Between two flaps on the port wing, a 55 mm tube that holds the tail boom leaves the back of the wing and needs fairing in. Take the rear face of the wing's box and its flat underside as datums. The wing's box is 43.5 mm high there. The upper skin runs on 20 mm aft of it; the skin's inside is 43.8 mm above the underside at the rear face, and 38.4 mm at the skin's edge. The tube's axis is 4.7 mm above the underside and sinks 2.5° toward the back, and the tube ends 147 mm aft. The flaps' ends pass 42 mm inboard and 47 mm outboard of the axis, and their trailing edges lie 154 mm aft. Only air at 120 km/h loads the part, in sun and rain. 65 a year.

The part continues the wing's section as a fixed trailing edge: a wedge 144 mm long, 43.5 mm high at the front and 3 mm at the back. It is 72 mm wide, so it clears both flaps' ends by at least 7 mm. Its first 20 mm lie under the wing's upper skin, with 0.25 mm to spare at the front and 0.5 mm at the skin's edge.

The tube is taller than the wedge over most of its length, so a hood 1.5 mm thick rises out of the wedge and follows the tube's slope. Underneath, the part is open and sits on the tube like a saddle, with 0.15 mm left for adhesive.

A thin sloping hood on a thick wedge would need an expensive mould for 65 pieces. Printed in PA12 it needs none, and the nylon takes knocks. Paint keeps the sun off.

CAD program (build123d, mm):

```python
"""Port boom fairing. The fixed trailing edge between the flaps. Its hood rides on the boom's socket.

x runs outboard from the aircraft's middle, y aft from the wing's leading edge, z up from its underside. The rear face of the wing's box is at y = 406.
"""

from build123d import *

BOND, SEAM = 0.15, 0.4  # bond line; gap between two covers
PRINT_T = 1.5
WING_Y = 1400
WING_Z = 893
CHORD = 560
MOUNT_X = 650
INNER_END = 728
REAR_SPAR_Y, REAR_SPAR_H = 406, 43.5  # back face and top of the rear spar
BOOM_X = 690
BOOM_SLOPE = 2.5
BOOM_START = -1490
SOCKET_R = 27.5
SOCKET_L = 292
TAIL_Y = 3150
TAIL_Z = 839
WING = Pos(0, WING_Y, WING_Z)
TAIL = Pos(0, TAIL_Y, TAIL_Z)
FIN = TAIL * Pos(BOOM_X, 0, 0)
BOOM = FIN * Rot(-BOOM_SLOPE, 0, 0)
X = Vector(1, 0, 0)
Z = Vector(0, 0, 1)
CUT = Mode.SUBTRACT


def block(x0, x1, y0, y1, z0, z1):
    return Solid.make_box(abs(x1 - x0), abs(y1 - y0), abs(z1 - z0), Plane((min(x0, x1), min(y0, y1), min(z0, z1))))


def rod(d, at, way, length):
    return Solid.make_cylinder(d / 2, length, Plane(origin=at, z_dir=way))


SOCKET = WING.inverse() * BOOM * Pos(0, BOOM_START, 0) * Rot(-90, 0, 0)  # the front end of the boom's socket, in the wing's frame

with BuildPart() as fairing:
    with BuildSketch(Plane.YZ.offset(MOUNT_X + 6 + SEAM)):
        Polygon((REAR_SPAR_Y + BOND, 0), (CHORD - 10, 0), (CHORD - 10, 3), (REAR_SPAR_Y + BOND, REAR_SPAR_H), align=None)
    extrude(amount=INNER_END - MOUNT_X - 6, dir=X)
    hood = SOCKET * rod(2 * (SOCKET_R + BOND + PRINT_T), (0, 0, 0), Z, SOCKET_L)
    add(hood & block(MOUNT_X, INNER_END, REAR_SPAR_Y + BOND, CHORD - 10, 0, REAR_SPAR_H))
    add(SOCKET * rod(2 * (SOCKET_R + BOND), (0, 0, 0), Z, SOCKET_L), mode=CUT)

result = fairing.part
```
